A toothed belt in a robot's pedestal is guided on its upper edge by a flange on the pulley. The lower edge needs a guide that can be fitted after the belt, by hand, from below.

The pulley is 62.5 mm across its teeth and has a flat lower face. The belt's back stands 1.7 mm above the teeth. Pulley and guide share an upright 40 mm shaft that turns at up to 3,000 rpm. Below the guide, a circlip 46 mm across holds everything up; its groove will be cut to suit the guide's thickness.

The guide carries no torque, only the belt's light sideways push. The pedestal is closed but not dry in every climate. Quantity: 400 a year, as cheap as possible.

A flat ring does this job. Its outside is 66.5 mm, which puts the edge 2 mm above the teeth and 0.3 mm above the belt's back, so the belt can't climb over it. The bore is 40.3 mm, loose enough to slide up the shaft by hand. It needs no key, because friction between pulley and circlip carries it round and slipping does no harm.

The belt pushes the ring down, away from the pulley, and the ring overhangs the circlip by about 10 mm all round. Mild steel 1.5 mm thick is stiff enough for that light push.

Laser cutting gives both diameters in one pass from sheet, with no turning. Zinc plating keeps the edge from rusting and wearing the belt.

CAD program (CadQuery, mm):

```python
"""Pulley flange."""

import math
import cadquery as cq

J1_SHAFT_D = 40
HTD5_PITCH = 5
HTD5_CORD = 0.57
HTD5_FLANGE = 1.5
PULLEY_40_TEETH = 40
PULLEY_40_RIM = 2


def tip_radius(teeth):
    return teeth * HTD5_PITCH / math.tau - HTD5_CORD


result = (
    cq.Workplane("XY")
    .circle(tip_radius(PULLEY_40_TEETH) + PULLEY_40_RIM)
    .circle(J1_SHAFT_D / 2 + 0.15)
    .extrude(HTD5_FLANGE)
)
```
